- Holds a table plank clear of a wet tank's floor, so that slurry can flush away below.
- Datum: the axis of the M8 table screw, which passes plank, bearer and tank floor and is threaded into a steel seat 60 mm wide below.
- Above: an aluminium plank 220 mm wide, solid within 11 mm of the axis; its T-slots, with their side walls, lie from 38 to 72 mm each side. Planks lie at 222 mm pitch.
- Below: a 2 mm stainless floor with an 11 mm hole. A rubber washer, 22 mm across, 7.5 mm bore and 3 mm thick, must seal it at about 20 % squeeze.
- The plank's underside lies 20 mm above the floor. All the supports must agree in height.
- Load: 800 N on average, 5 kN if a stone rests on a few.
- Always wet, with stone grit.
- 1,500 a year.

Height is what matters here, because these supports set the table's flatness. Flat bar in 6061-T6 is sawn to 170 mm, then faced to 20 mm on the mill, where the hole and recess are cut too.

The 170 mm length reaches 85 mm each side, past the side walls of the plank's T-slots, so the stone's weight goes straight down. It leaves 52 mm to the next bearer for slurry to pass. The 50 mm width stays within the steel seat, so the thin tank floor is never bent. At 5 kN the pressure is 5,000 / (170 x 50) = 0.6 MPa.

The washer sits in a recess 2.4 mm deep, which squeezes 3 mm of rubber by 20 % and no more, however hard the screw is driven. The recess is 26 mm across, so the rubber has room to spread.

CAD program (build123d, mm):

```python
"""Bearer."""

from build123d import *

UP = (0, 0, 1)


def row(count, pitch, middle=0):
    return [middle + (k - (count - 1) / 2) * pitch for k in range(count)]


CLEAR = {3: 3.4, 4: 4.5, 5: 5.5, 6: 6.6, 8: 9, 10: 11, 12: 13.5}
BEARER_W, BEARER_H, BEARER_L = 50, 20, 170  # one under each table screw, so that slurry is flushed between them to the drain
RECESS_D = 26
RECESS_DEPTH = 2.4


def block(xs, ys, zs, mode=Mode.ADD):
    with Locations((min(xs), min(ys), min(zs))):
        Box(*(abs(b - a) for a, b in (xs, ys, zs)), align=Align.MIN, mode=mode)


def boss(points, way, d, length, mode=Mode.ADD):
    with Locations(*[Plane(p, z_dir=way) for p in points]):
        Cylinder(d / 2, length, align=(Align.CENTER, Align.CENTER, Align.MIN), mode=mode)


def drill(points, way, d, depth):
    boss(points, way, d, depth, Mode.SUBTRACT)


with BuildPart() as bearer:
    block(row(2, BEARER_L), row(2, BEARER_W), (0, BEARER_H))
    Hole(CLEAR[8] / 2)
    drill([(0, 0, 0)], UP, RECESS_D, RECESS_DEPTH)

result = bearer.part
```
